- Closes the rear of a small hollow motor, holds the rotor's rear bearing and carries the drive board.
- Datum: the motor housing's rear face, on the axis; z to the rear.
- Housing: 50 outside, 40 bore, M2 threads on a radius of 22.5 at 80, 150, 210 and 280°.
- Bearing: 15 × 21 × 4, from z −2.7 to 1.3. Its outer ring must slide under a wave washer pressed to 0.5.
- End windings reach z −1.5, between diameters 29 and 36.4.
- A terminal block, 10.8 wide, rises at 0° to z 2.5, from radius 16.8 to 21.3.
- A magnet, 30 in diameter, turns from z 2.8 to 5.7.
- Board: 46 in diameter, underside at z 7.2, M2 screws on a circle of 40 at 60, 180 and 300°. Its sockets hang down 3.4 round 0°, and need room 29 wide. It must shed heat, and carries 48 V.
- 30 a year.

Bearing and stator must share one axis, so the bearing's bore and the pilot are turned in 7075 in one clamping. The pilot is a lip 2.7 mm long that fits the 40 mm bore outside the end windings.

The bearing has a 21 mm seat. A rim 0.7 mm thick behind it backs the wave washer, and the ring stays free to slide. The web is 3.5 mm thick and clears the windings by 0.5.

The board lies on a rim from 34 to 49.6 mm in diameter, which takes its heat to the housing. Because live copper touches that rim, it is hard anodised, with fits, threads and flange faces masked. The recess inside the rim, 4.7 mm deep, gives the magnet room.

On one side the rim is milled away over 29 mm for the sockets, and an 11 mm slot passes the terminal block. Four countersunk M2 screws lie below the board.

CAD program (build123d, mm):

```python
"""End shield 14. Here z runs from the drive's output face; the motor housing's rear face, the brief's datum, lies at z = 37.5."""

from dataclasses import dataclass
from functools import cache
from build123d import *

PITCH = {2: 0.4, 2.5: 0.45, 3: 0.5, 4: 0.7, 5: 0.8, 6: 1, 8: 1.25}
CLEAR = {2: 2.4, 2.5: 2.9, 3: 3.4, 4: 4.5, 5: 5.5, 6: 6.6, 8: 9}
SUNK_HEAD = 2.24  # of the thread's diameter
SLIP = 0.02  # off the diameter of a spigot in a drive
CLOSE = 0.005  # off one that centres a gear or a rotor, H6 on h6


@dataclass(frozen=True)
class Drive:
    """One size of joint drive, along z from its output face to its rear cover"""
    size: int  # of the strain wave gear
    ratio: int
    od: float
    stack: tuple  # the long screws: circle, count, thread, length
    dowel: tuple  # through the stack: diameter, length
    output: tuple  # circle, count, thread, depth
    flex: tuple  # flexspline screws: circle, count, thread, length
    boss: float  # the flexspline's
    race: float  # outside of the bearing's inner ring
    bearing: float
    cup: float
    spline: float
    brake_d: float
    core: float  # length of the stator's laminations
    turns: float  # height of its end windings
    gap_d: float
    rotor_bore: float
    shaft: float
    tube: float
    board_d: float
    lid: float  # thickness of the rear cover
    motor_nm: float
    gear_nm: tuple  # the gear's highest mean torque, and its repeated peak
    brake_nm: float
    rated: float
    peak: float
    speed: float

    teeth_d = property(lambda s: s.size * 2.54)
    stator_d = property(lambda s: s.od - 10)
    shaft_od = property(lambda s: {20: 27, 15: 21}[s.shaft])  # its bearings, 6704 and 6702
    tube_od = property(lambda s: {10: 15, 8: 12}[s.tube])  # its bearing, 6700 and MR128
    tube_w = property(lambda s: {10: 4, 8: 3.5}[s.tube])
    tube_bore = property(lambda s: {10: 8, 8: 6.5}[s.tube])
    rear_screw = property(lambda s: 2.5 if s.brake_d else 2)
    head_z = property(lambda s: {25: 6.5, 20: 5.5, 17: 6.5, 14: 4.5}[s.size])
    clamp_z = property(lambda s: s.bearing + (2.5 if s.brake_d else 2))
    clamp_top = property(lambda s: s.clamp_z + (2 if s.brake_d else 1.5))
    spline_z = property(lambda s: s.bearing + s.cup)
    motor_z = property(lambda s: s.spline_z + s.spline)
    wave_z = property(lambda s: s.spline_z + 0.5)
    floor_z = property(lambda s: s.motor_z + (7.5 if s.brake_d else 3))
    front_z = property(lambda s: s.motor_z + (4 if s.brake_d else 1.5))
    core_z = property(lambda s: s.floor_z + (BRAKE_T if s.brake_d else 0) + 0.5 + s.turns)
    winding_top = property(lambda s: s.core_z + s.core + s.turns)
    shield_z = property(lambda s: s.winding_top + (0.5 if s.brake_d else 1.5))
    shield_top = property(lambda s: s.shield_z + (3 if s.brake_d else 2.5))
    rear_z = property(lambda s: s.shield_top - 5.2)
    ring_z = property(lambda s: s.shield_top + 0.3)
    board_z = property(lambda s: s.ring_z + 4.4)
    board_top = property(lambda s: s.board_z + BOARD_T)
    lid_z = property(lambda s: s.board_top + HEADROOM)
    top = property(lambda s: s.lid_z + s.lid)
    rim_d = property(lambda s: s.od - 13.5 if s.brake_d else s.od)


BRAKE_T = 10
BOARD_T = 1.6
NOTCH_W = 11
SOCKET_ROOM = 29
HEADROOM = 5.2
SIZE_14 = Drive(14, 100, 50, (45, 6, 2.5, 20), (2.5, 16), (26, 6, 3, 6.5), (17, 8, 2.5, 8), 23, 33, 8.5, 6.5, 4.5, 0, 8, 2.5, 27, 17, 15, 8, 46, 0, 0.1, (7.7, 19), 0, 7, 19, 360)
CUT = Mode.SUBTRACT
X, Y, Z = Vector(1, 0, 0), Vector(0, 1, 0), Vector(0, 0, 1)
FRONT = Plane((0, 0, 0), x_dir=X, z_dir=-Y)  # sketches in x and z


def spot(at, out, x=None):
    """A place on a face: its z points out of the material."""
    out = Vector(out).normalized()
    return Plane(at, x_dir=x or (Y if abs(out.X) > 0.9 else X - out * out.X), z_dir=out).location


def circle_of(pcd, count, z, way=1, start=None):
    """Places on a bolt circle, heads towards way x z; the first lies half a pitch off the x axis."""
    first = 180 / count if start is None else start
    return [spot((*polar(pcd / 2, first + k * 360 / count), z), Z * way) for k in range(count)]


def outline(plane, *corners):
    """A polygon; a third number rounds that corner, or chamfers it if negative."""
    with BuildSketch(plane) as sketch:
        Polygon(*[c[:2] for c in corners], align=None)
        for u, v, size in (c for c in corners if len(c) > 2):
            corner = sketch.vertices().sort_by_distance((u, v, 0))[0]
            fillet(corner, size) if size > 0 else chamfer(corner, -size)
    return sketch.sketch


def section(*corners):
    """Half the section of a turned piece, as (diameter, z) or (diameter, z, chamfer); a negative chamfer is a radius."""
    return outline(FRONT, *[(d / 2, z, *(-c for c in chamfered)) for d, z, *chamfered in corners])


def pad(plane, u0, u1, v0, v1, r=0):
    with BuildSketch(plane) as sketch:
        with Locations(((u0 + u1) / 2, (v0 + v1) / 2)):
            RectangleRounded(u1 - u0, v1 - v0, r) if r else Rectangle(u1 - u0, v1 - v0)
    return sketch.sketch


def level(z):
    return Plane.XY.offset(z)


@cache
def bit(*steps):
    """The room that a drilled hole takes, as (diameter, depth) from its mouth down."""
    points = [(0, 0, -steps[0][1]), *((d / 2, 0, -depth) for d, depth in steps), (0, 0, -steps[-1][1])]
    return Solid.revolve(Face(Wire.make_polygon([p for p, q in zip(points, points[1:] + points[:1]) if p != q])), 360, Axis.Z)


def plain(d, depth):
    return bit((d, 0), (d, depth))


def tapped(d, depth):
    """A blind thread, and the core hole under it."""
    core, bottom = d - PITCH[d], depth + 2 * PITCH[d]
    return bit((d, 0), (d, depth), (core, depth), (core, bottom), (0, bottom + 0.3 * core))


def sunk(d, depth, above=0):
    """For a countersunk screw: the place is the top of its head."""
    top = SUNK_HEAD * d
    return bit((top + 2 * above, -above), (CLEAR[d], (top - CLEAR[d]) / 2), (CLEAR[d], depth))


def holes(tool, places):
    with Locations(*places):
        add(tool, mode=CUT)


def rear_screws(s, z):
    if s.brake_d:
        return circle_of(s.od - 5, 4, z)
    return [Pos(*polar(s.od / 2 - 2.5, angle), z) for angle in (80, 150, 210, 280)]  # clear of the board's sockets and screws


def shield_screws(s, z):
    """Between those of the rear cover."""
    return circle_of(s.od - 5, 3, z)


def board_screws(s, z):
    return circle_of(s.board_d - 6, 3, z)


s = SIZE_14

recess, top, web, lip = s.board_d - 12, s.board_z, s.winding_top + 0.5, s.stator_d - 2.4
rim = [(s.od - 0.4, s.shield_top, 0.2), (s.rim_d - SLIP, s.shield_top), (s.rim_d - SLIP, top, 0.3)] if s.brake_d else [(s.od - 0.4, top, 0.3)]
with BuildPart() as shield:
    revolve(section((s.shaft_od, s.rear_z, 0.3), (s.shaft_od + 3, s.rear_z), (s.shaft_od + 3, web), (lip, web), (lip, s.rear_z), (s.stator_d - CLOSE, s.rear_z, 0.3), (s.stator_d - CLOSE, s.shield_z), (s.od - 0.4, s.shield_z, 0.2), *rim,
                    (recess, top, 0.2), (recess, s.shield_top), (s.shaft_od - 3, s.shield_top), (s.shaft_od - 3, s.rear_z + 4.5), (s.shaft_od, s.rear_z + 4.5)), Axis.Z)
    extrude(pad(level(top), 0, s.od, -SOCKET_ROOM / 2, SOCKET_ROOM / 2), s.shield_top - top, mode=CUT)  # room for the board's sockets
    extrude(pad(level(top), recess / 2 - 0.5, s.od, -NOTCH_W / 2, NOTCH_W / 2, 3.5), -10, mode=CUT)  # the stator's terminal block stands in it
    holes(tapped(2, 5.2), board_screws(s, top))
    if s.brake_d:
        holes(plain(CLEAR[s.rear_screw], 3), rear_screws(s, s.shield_top) + shield_screws(s, s.shield_top))
    else:
        holes(sunk(2, 8, 0.3), rear_screws(s, top - 0.3))

result = shield.part
```
